A patient hoist under a table hangs on two vertical posts. This crosspiece carries the load from its two belt guides to the posts.

Origin at the middle of the piece; x across, y to the rear, z up.

- Post sleeves: 32 mm outside, vertical, at x = ±90, y = 0, from z = -25 to 75. They pass through the piece and are welded to it.
- Belt guides: steel box tubes with 5 mm corner radii and inner faces at x = ±140, from z = -25 to 25. They run fore and aft past the ends and are welded on.
- The winder box's back wall is at y = -40.
- Belts pull down at x = ±170, y = 132: 600 N each in use, 1,200 N on one side if the other hook is off.
- Yearly need: 300. The shop saws, drills and welds.

The belts hang well behind the posts, so this piece is twisted as well as bent. A closed box section suits both: S235 tube, 50 mm fore and aft, 40 mm high, 2 mm wall, sawn to 280 mm to fit between the guides.

With the full 1,200 N on one side, the twist is 1,200 × 0.132 = 158 N m. Over a mean enclosed area of 38 × 48 mm, the shear stress is 22 MPa. Bending at the near post is 1,200 × 0.08 = 96 N m.

Two vertical 32.2 mm bores take the sleeves. The 50 mm width leaves 8.9 mm on each side of them; counting only what remains of the section there, bending gives about 51 MPa. The welded sleeves close the bores again.

The 40 mm height keeps the ends on the flat of the guides' walls, between their rounded corners. The front face stays 15 mm clear of the winder box.

The part in build123d (millimetres):

```python
"""Lifter beam. Drawn with z along its length (the brief's x), x up and y to the front; the origin is the brief's."""

from build123d import *

SIDES = (-1, 1)
POST_X = 90
BELT_X = 170
GUIDE = (50, 60, 3, 5)
BEAM = (40, 50, 2, 4)
POST_SLEEVE_D = 32
X, Y, Z = Vector(1, 0, 0), Vector(0, 1, 0), Vector(0, 0, 1)


def place(x, y, z, up=Z, along=None):
    """A frame at that point, with its z toward up and its x toward along."""
    return Location(Plane((x, y, z), x_dir=along or (Y if abs(Vector(up).X) > 0.9 else X), z_dir=up))


def box_section(w, h, wall, r):
    with BuildSketch() as section:
        RectangleRounded(w, h, r)
        RectangleRounded(w - 2 * wall, h - 2 * wall, r - wall, mode=Mode.SUBTRACT)
    return section.sketch


BEAM_HALF, BEAM_BORE = BELT_X - GUIDE[1] / 2, POST_SLEEVE_D + 0.2

with BuildPart() as beam:
    extrude(box_section(*BEAM), amount=BEAM_HALF, both=True)
    with Locations([place(0, 0, s * POST_X, X) for s in SIDES]):
        Cylinder(BEAM_BORE / 2, BEAM[0], mode=Mode.SUBTRACT)

result = beam.part
```
